- Closes the fingertip end of an air bellows on a training glove, and passes the bellows' thrust to a holding block.
- Measure from the end that faces the folds (y = 0) along the air axis; the part lies at negative y.
- A bellows neck of polyethylene elastomer, 10 mm outside and rough inside, enters as far as y = −3.75. The joint must be airtight for good.
- The block runs from y = −0.25 to −16.25. Its end walls are 2.4 mm thick and have round seats, 12 mm in the near wall and 7 mm in the far one, open downwards.
- Loads: 110 kPa inside, pushing with 17.5 N away from the bellows; under 60 kPa of vacuum, 10 N the other way. They alternate every few seconds.
- 150,000 pieces a year.

A permanent airtight joint on a neck that is true only on its outside calls for a welded cup. LDPE welds to the neck's elastomer. The cup has a 10 mm bore, 3.75 mm deep, and at 12 mm outside it sits in the block's near seat.

A 7 mm stem lies in the far seat between two collars of 9.5 mm. One takes the push, the other the pull. With 2.8 mm between them for a 2.4 mm wall, the collars clear the wall as the block is pushed on, and the plug moves only 0.4 mm when the load reverses.

A solid stem would be 7 mm thick beside a cup wall of 1 mm, and would sink and cool slowly. So it is cored from the cup's side with a hole of about 4 mm, which leaves walls of 1.5 to 1.7 mm and a closed end 1.4 mm thick. That takes one core pin. The plug ends flush with its outer collar, 17.45 mm from the mouth.

The part in build123d (millimetres):

```python
"""Tip plug."""

from build123d import *

BELLOWS_WALL = 0.45  # of the folds; here the width of the step that stops the neck
NECK_D, NECK_L = 10, 7.5  # necks are held and sealed on their outside, which the mould forms
BLOCK_L = 16
BLOCK_WALL = 2.4
BLOCK_GAP = 0.25  # between a block and the first fold
STEM_D, COLLAR_D, COLLAR_T, NIPPLE_D = 7, 9.5, 1.1, 12


def turned(profile):
    """A round solid about Y from (radius, y) corners."""
    with BuildPart() as solid:
        with BuildSketch():
            Polygon(*profile, align=None)
        revolve(axis=Axis.Y)
    return solid.part


NIPPLE_L = BLOCK_GAP + BLOCK_L + 0.1 + COLLAR_T  # mouth to the outside of the closed end


def collars(wall_y, way):
    """Corners of the stem with a collar on each side of a block's wall, which begins at wall_y."""
    near, far = wall_y - way * 0.3, wall_y + way * (BLOCK_WALL + 0.1)
    draft = way * 0.05
    inner = [(STEM_D / 2, near - way * COLLAR_T), (COLLAR_D / 2, near - way * COLLAR_T + draft), (COLLAR_D / 2, near - draft), (STEM_D / 2, near)]
    return inner + [(STEM_D / 2, far), (COLLAR_D / 2, far + draft), (COLLAR_D / 2, far + way * COLLAR_T - 2 * draft)]


def end_cup():
    """Outer and inner corners of the cup that is welded over an end neck, and of the stem that a block holds."""
    deep = NECK_L / 2
    outside = [(NIPPLE_D / 2, 0), (NIPPLE_D / 2, -deep - 1), (STEM_D / 2, -deep - 3.5), *collars(BLOCK_WALL - BLOCK_L - BLOCK_GAP, -1)]
    return outside, [(2, -deep - 2.6), (NECK_D / 2 - BELLOWS_WALL, -deep), (NECK_D / 2, -deep), (NECK_D / 2, -0.4), (NECK_D / 2 + 0.3, 0)]


outside, inside = end_cup()

result = turned([*outside, (0, -NIPPLE_L), (0, 1.4 - NIPPLE_L), (1.8, 1.4 - NIPPLE_L), *inside])
```
